A quarter-turn pin clamps each arm of a toy to its body, and a round disc is needed between the pin's head and the arm's hub. The hub's face is 55 mm across with a 20 mm bore; the head is 26 mm across and its underside must stand 2.8 mm off that face, while the pin's lugs, reaching 7.9 mm from the axis at their corners, must pass through. A child fits it by hand and turns the pin with a coin; with two to a toy, 120,000 are wanted each year.

The disc is a spacer that also finishes the hub, so it is one round ABS moulding from a plain two-plate mould.

A spigot 19.6 mm across and 2 mm long centres it in the hub's bore with 0.2 mm of play all round. Its own bore is 16.4 mm and round, so the pin's lugs pass at any angle and the child need not line the disc up.

The head rests on a flat 2.8 mm above the hub, inside a recess 27.2 mm across. The rim round the recess rises to 5 mm and stands beyond the edge of the head's underside, which shields it from knocks. From there the disc slopes down to 53 mm across, just inside the hub's edge.

The underside is hollowed to follow the top, which keeps the section near 1.8 mm under the visible face and avoids sink marks there. Only the ring round the bore is thicker: it is solid from the hub to the head's seat, 2.8 mm, and sets the cooling time. Any sink in it lies hidden under the pin's head.

CAD program (FreeCAD, mm):

```python
"""Hub disc."""

import FreeCAD as App
import Part
from FreeCAD import Vector

PLAY = 0.2
HUB_R = 27.5
LOCK_D = 26
HUB_LOCK = 10.8
RING_DEPTH = 8
HUB_BORE = 20


def turned(profile):
    """The profile (r, z) revolved about an upright axis."""
    points = [Vector(r, 0, z) for r, z in profile]
    face = Part.Face(Part.makePolygon(points + points[:1]))
    return face.revolve(Vector(0, 0, 0), Vector(0, 0, 1), 360)


seat = HUB_LOCK - RING_DEPTH
disc = turned([(HUB_BORE / 2 - PLAY, 0), (HUB_BORE / 2 - PLAY - 0.05, -2), (8.2, -2), (8.15, seat), (LOCK_D / 2 + 0.6, seat), (15.6, 5), (19, 5), (19.3, 4.4), (HUB_R - 1.06, 1.6), (HUB_R - 1, 0),
               (HUB_R - 3, 0), (HUB_R - 3.1, 0.5), (18.6, 2.9), (16.4, 3.1), (14.3, 1), (11.5, 1), (11.4, 0)])

result = disc
Part.show(result)
```
